Inner panel of a drone's right wing, which the user pulls off the body for transport. Datum: leading edge of the root section; figures are out/aft/up in mm.
- Root: chord 142, trailing edge 13 down. Outer joint: leading edge at 249.5/101/−13.5, chord 124, trailing edge 7.3 lower. Reflexed section, 10% thick.
- Bonded outer panel: 0.8 skin, open mouth.
- Spar: 8 mm tube through 0/28.4/0.5, running 21.3° aft and 2.9° down into both neighbours.
- Incidence pin, 3 × 20, at 0/93.7/−8.7, 12 of its length inside.
- Connector, 12 × 5 × 10, at 0/54/−2.2, starting 3 inside.
- Spring latch, a strip 10 × 1.6 at 0/74.9/−7.6, held 18 to 27 inside, lifting 1.8; its 9 mm button must be reached from below.
- Lift of 22 N acts 262 out. Servo and sensor leads pass through.
- 100 a year.

The carbon spar takes the bending, so the panel has to keep its section, carry twist and hold the root fittings. That allows a 0.8 mm skin, sintered in PA12 and painted. No moulds are needed for 100 panels, and the fittings' seats come with the part.

Ribs 1 mm thick stand 62, 124 and 186 mm from a 2 mm root rib and keep the thin skin from buckling. Each has windows ahead of and behind the spar. Loose powder leaves through them, the leads pass, and a long nozzle can bring glue to the spar.

The pin and connector get sleeves behind the root rib. The latch is gripped by a fork that stands between both skins, with free height inboard of it for the strip to lift, and a slot in the underside lets the button through. At the outer end a 6 mm spigot enters the next panel's mouth, so the bonded joint lines itself up.

The model, in CadQuery:

```python
"""Inner wing right.

Drawn as the left panel in the aircraft's frame, and mirrored at the end. In the result the root's leading edge,
the brief's datum, lies at (-62, 164, 56); out is -x, aft is +y and up is +z.
"""

import math
import cadquery as cq

SKIN = 0.8  # wall of the body and the wings
BOND = 0.08  # bond line
PLAY = 0.2  # between sintered pieces that slide
WING_ROOT = (62, 164, 56, 142, 43)
WING_TIP = (635, 396, 25, 101, 25)
ROOT_X, TIP_X = WING_ROOT[0], WING_TIP[0]
THICKNESS, CAMBER = 0.10, 0.023  # of the chord
REFLEX, CREST = 0.65, 0.075  # the mean line crosses the chord here, which trims the wing for half the payload; its height before scaling
TRAILING_EDGE = 0.8
PANEL_X = 311.5  # bonded joint between the two panels of a wing
ROOT_RIB, RIB, RIB_FLANGE = 2, 1, 1
INNER_RIBS = (124, 186, 248)
PANEL_SPIGOT = 6
SPAR_LINE, PLUG_LINE, LATCH_LINE, PIN_LINE = 0.2, 0.38, 0.53, 0.66  # of the chord
INNER_ROOM, OUTER_ROOM = (0.02, 0.86), (0.02, 0.75)
RIB_WINDOWS = [(0.04, 0.14), (0.26, 0.64)]  # the powder runs out here, the leads pass, and a long nozzle reaches the spar with glue
MAIN_SPAR = (8, 6.1, 26, 330)
PIN_D = 3
PIN_L = 20
PLUG_W = 12
PLUG_H = 5
PLUG_L = 10
PLUG_BACK = 3
LATCH_W = 10
LATCH_T = 1.6
LATCH_ROOT = 18
LATCH_HELD = 9
LATCH_REACH = 6
LATCH_DROP, LATCH_LIFT, BUTTON_AT, BUTTON_D, BUTTON_L = 2, 1.8, 6, 9, 4.4  # its button stands out of the wing's underside


def cos(angle):
    return math.cos(math.radians(angle))


def closed(*runs):
    """A wire of smooth runs of points, joined by straight lines."""
    edges = []
    for run, after in zip(runs, runs[1:] + runs[:1]):
        edges.append(cq.Edge.makeSpline(run, parameters=list(range(len(run)))))
        edges.append(cq.Edge.makeLine(run[-1], after[0]))
    return cq.Wire.assembleEdges(edges)


def aerofoil(f, chord):
    """Height of the mean line, and half the thickness, of the reflexed section at the fraction f of its chord."""
    return chord * CAMBER * f * (1 - f) * (REFLEX - f) / CREST, chord * THICKNESS * math.sqrt(f) * (1 - f) ** 1.35 / 0.68 + f * TRAILING_EDGE / 2


def rib(nose, tail, wall=0.0, room=(0.02, 0.76)):
    """A section from its leading to its trailing edge; with a wall, the room inside it between two fractions of the chord."""
    chord, (f0, f1) = tail.y - nose.y, room if wall else (0, 1)
    sides = {1: [], -1: []}
    for k in range(13):
        f = f0 + (f1 - f0) * (1 - cos(k * 7.5))
        mean, half = aerofoil(min(f, 1), chord)
        for side in sides:
            height = mean + side * (half - wall * (1 + 0.3 * (1 - f) ** 30))
            sides[side].append(nose + (tail - nose) * f + cq.Vector(0, 0, height))
    return closed(sides[1][::-1], sides[-1]) if wall else closed(sides[1][::-1] + sides[-1][1:])


def wing_edges(x):
    _, y, z, chord, z_tail = (a + (b - a) * (x - ROOT_X) / (TIP_X - ROOT_X) for a, b in zip(WING_ROOT, WING_TIP))
    return cq.Vector(x, y, z), cq.Vector(x, y + chord, z_tail)


def wing_point(x, f):
    """A point of the left wing, on its mean line."""
    nose, tail = wing_edges(x)
    mean, _ = aerofoil(f, tail.y - nose.y)
    return nose + (tail - nose) * f + cq.Vector(0, 0, mean)


def wing(x0, x1, wall=0.0, room=(0.02, 0.76)):
    sections = [rib(*wing_edges(x), wall=wall, room=room) for x in (x0, x1)]
    return cq.Workplane(obj=cq.Solid.makeLoft(sections, True))


def shifted(plane, x=0.0, y=0.0, z=0.0):
    return cq.Plane(plane.toWorldCoords((x, y, z)), plane.xDir, plane.zDir)


def span_line(f):
    return (wing_point(TIP_X, f) - wing_point(ROOT_X, f)).normalized()


def wing_plane(x, f, along):
    """A plane in the wing at that point, x along the given line and y aft along the mean line."""
    aft = wing_point(x, f + 0.03) - wing_point(x, f - 0.03)
    return cq.Plane(wing_point(x, f), along, along.cross(aft))


def across(plane):
    """The plane square to this one's x axis."""
    return cq.Plane(plane.origin, plane.yDir, plane.xDir)


SPAR_WAY = span_line(SPAR_LINE)
PLUG, PIN = (wing_plane(ROOT_X, f, SPAR_WAY) for f in (PLUG_LINE, PIN_LINE))
LATCH = shifted(wing_plane(ROOT_X, LATCH_LINE, SPAR_WAY), z=-LATCH_DROP)


def spar_plane(x):
    return cq.Plane(wing_point(x, SPAR_LINE), normal=SPAR_WAY)


def rod(plane, d, z0, z1):
    return cq.Workplane(plane).workplane(offset=z0).circle(d / 2).extrude(z1 - z0)


def bays(ends, room):
    """The rooms between the ribs, which stand at these places."""
    return [wing(a + RIB / 2, b - RIB / 2, SKIN, room) for a, b in zip(ends, ends[1:])]


def rib_windows(x0, x1):
    return [wing(x0, x1, SKIN + RIB_FLANGE, room) for room in RIB_WINDOWS]


def latch_way(x0, x1):
    """The room in which the latch's tongue lifts."""
    return cq.Workplane(shifted(LATCH, x0, 0, -LATCH_T / 2 - BOND)).box(
        x1 - x0, LATCH_W + 2 * PLAY, LATCH_T + BOND + LATCH_LIFT, centered=(False, True, False)
    )


def make_inner_wing_left():
    held = cq.Workplane(shifted(LATCH, LATCH_ROOT + LATCH_HELD / 2))
    plug = cq.Workplane(PLUG)

    panel = wing(ROOT_X, PANEL_X).union(
        wing(PANEL_X, PANEL_X + PANEL_SPIGOT, SKIN + 0.1, (OUTER_ROOM[0] + 0.005, OUTER_ROOM[1] - 0.06))  # spigot into the outer panel
    )

    # the rooms between the ribs, less the fork that holds the latch between both skins
    fork = held.box(LATCH_HELD, LATCH_W + 2, 20)
    for bay in bays((ROOT_X + ROOT_RIB - RIB / 2, *INNER_RIBS, PANEL_X - RIB / 2), INNER_ROOM):
        panel = panel.cut(bay.cut(fork))
    panel = panel.cut(
        held.box(LATCH_HELD + 1, LATCH_W, 20)
        .cut(held.box(LATCH_HELD + 2, LATCH_W + 1, LATCH_T + 2))
        .intersect(wing(ROOT_X, INNER_RIBS[0], SKIN + 0.3, INNER_ROOM))
    )

    # sleeves for the plug and the pin
    sleeves = (
        plug.box(2 * (PLUG_BACK + PLUG_L + 1), PLUG_W + 2, PLUG_H + 2)
        .union(rod(across(PIN), PIN_D + 2.4, -3, PIN_L / 2 + 3))
        .intersect(cq.Workplane("YZ", origin=(ROOT_X + 0.5, 0, 0)).rect(2000, 2000).extrude(PANEL_X - ROOT_X - 0.5))
    )

    # notch for the latch's button
    slot_w = BUTTON_D + 3 * PLAY
    notch = cq.Workplane(LATCH).slot2D(2 * BUTTON_AT + slot_w, slot_w).extrude(-2 * BUTTON_L)

    panel = (
        panel.union(sleeves)
        .cut(plug.box(2 * (PLUG_BACK + PLUG_L), PLUG_W + 2 * BOND, PLUG_H + 2 * BOND))
        .cut(plug.box(2 * (PLUG_BACK + PLUG_L + 2), PLUG_W - 3, PLUG_H - 1.5))
        .cut(held.box(LATCH_HELD + 1, LATCH_W + 2 * BOND, LATCH_T + 2 * BOND))
        .cut(latch_way(-LATCH_REACH, LATCH_ROOT - 1))
        .cut(notch)
        .cut(rod(across(PIN), PIN_D + BOND, -3, PIN_L / 2 + 2))
        .cut(rod(spar_plane(ROOT_X), MAIN_SPAR[0] + 2 * BOND, -5, (PANEL_X + 2 * PANEL_SPIGOT - ROOT_X) / SPAR_WAY.x))
    )
    for window in [*rib_windows(INNER_RIBS[0] - 9, PANEL_X + 2 * PANEL_SPIGOT), rib_windows(ROOT_X - 3, ROOT_X + 6)[0]]:
        panel = panel.cut(window)
    return panel


piece = make_inner_wing_left()

result = piece.mirror("YZ")
```
